Fair the hub of a folding propeller at a drone's nose. Measure z forward from the body's front face, which is 52 round.

The hub's yoke is a bar 62 long, 14 wide and 10 deep, from z 13 to 23. Blades pivot near its ends, 26 from the axis at z 17.4, and fold backward. Their M3 bolts lie across the bar; heads and nuts stand up to 4 proud of its sides, and the bolts' ends 6. Bolts and blades are already fitted when your part goes on from the front. A nut, 10 across flats, reaches z 30, and the central M6 stud ends at z 33 with an M3 thread 7 deep.

The hub turns at 7,500 rpm, and your part must turn with it and stay centred. Temperatures run from −20 to 60 °C. One per aircraft, 100 a year.

The stud's end gives both a seat and a thread, so one M3 screw holds the spinner. A 5 mm floor sits on the stud at z 33, with the head sunk in a 6.4 mm recess. An M3 × 10 then has 5 mm in the thread. Medium threadlocker keeps it there when the plastic floor creeps and the clamping force fades.

The screw also centres the spinner. A usual 3.4 mm clearance hole would let it sit 0.2 mm off the axis, where its 8 g or so pull sideways with 1 N at 7,500 rpm. So the hole is a close 3 mm: even on a thin M3 thread, 2.87 mm across, the spinner stays within 0.07 mm and pulls with less than 0.4 N. The model shows the finished hole, which is sintered at 2.8 mm and then reamed.

The yoke does the driving: a 14.4 mm slot straddles the 14 mm bar and stops the spinner turning on its screw. Near the base the slot widens to 22 mm up to z 11, because the wide rim would otherwise catch the bolt heads and nuts on its way on.

The outside runs from 50.6 mm across, just inside the body's 52, to a 10 mm tip. It starts at z 2.5, clear of the standing body. The wall is about 1.5 mm. Rim speed is 20 m/s, which would put only 0.4 MPa into a whole ring of PA12. The slots break that ring, so a spin test remains. Sintering forms slots and hollow without a mould.

The model, in CadQuery:

```python
"""Spinner."""

import cadquery as cq

SCREW_HOLE = 3  # centres the spinner on its M3 screw: sintered at 2.8, then reamed
STUD_END = 33
YOKE_Z = 13
YOKE = (62, 14, 10)
SPINNER_TIP, SPINNER_SEAT = 43, 38

flank = [(25.3, 2.5), (21.5, 18), (14, 33), (5, SPINNER_TIP)]
spinner = (
    cq.Workplane("YZ")
    .moveTo(*flank[0])
    .spline(flank[1:], includeCurrent=True)
    .lineTo(3.2, SPINNER_TIP)
    .lineTo(3.2, SPINNER_SEAT)
    .lineTo(SCREW_HOLE / 2, SPINNER_SEAT)
    .lineTo(SCREW_HOLE / 2, STUD_END)
    .lineTo(12, STUD_END)
    .spline([(19.9, 18), (23.8, 2.5)], includeCurrent=True)
    .close()
    .revolve(360, (0, 0), (0, 1))
)

yoke_slot = cq.Workplane("XY").box(
    60, YOKE[1] + 0.4, YOKE_Z + YOKE[2] + 0.3, centered=(True, True, False)
)
bolt_slot = cq.Workplane("XY").box(60, 22, 11, centered=(True, True, False))

spinner = spinner.cut(yoke_slot)  # the yoke keys it
spinner = spinner.cut(bolt_slot)  # passes the blade bolts

result = spinner
```
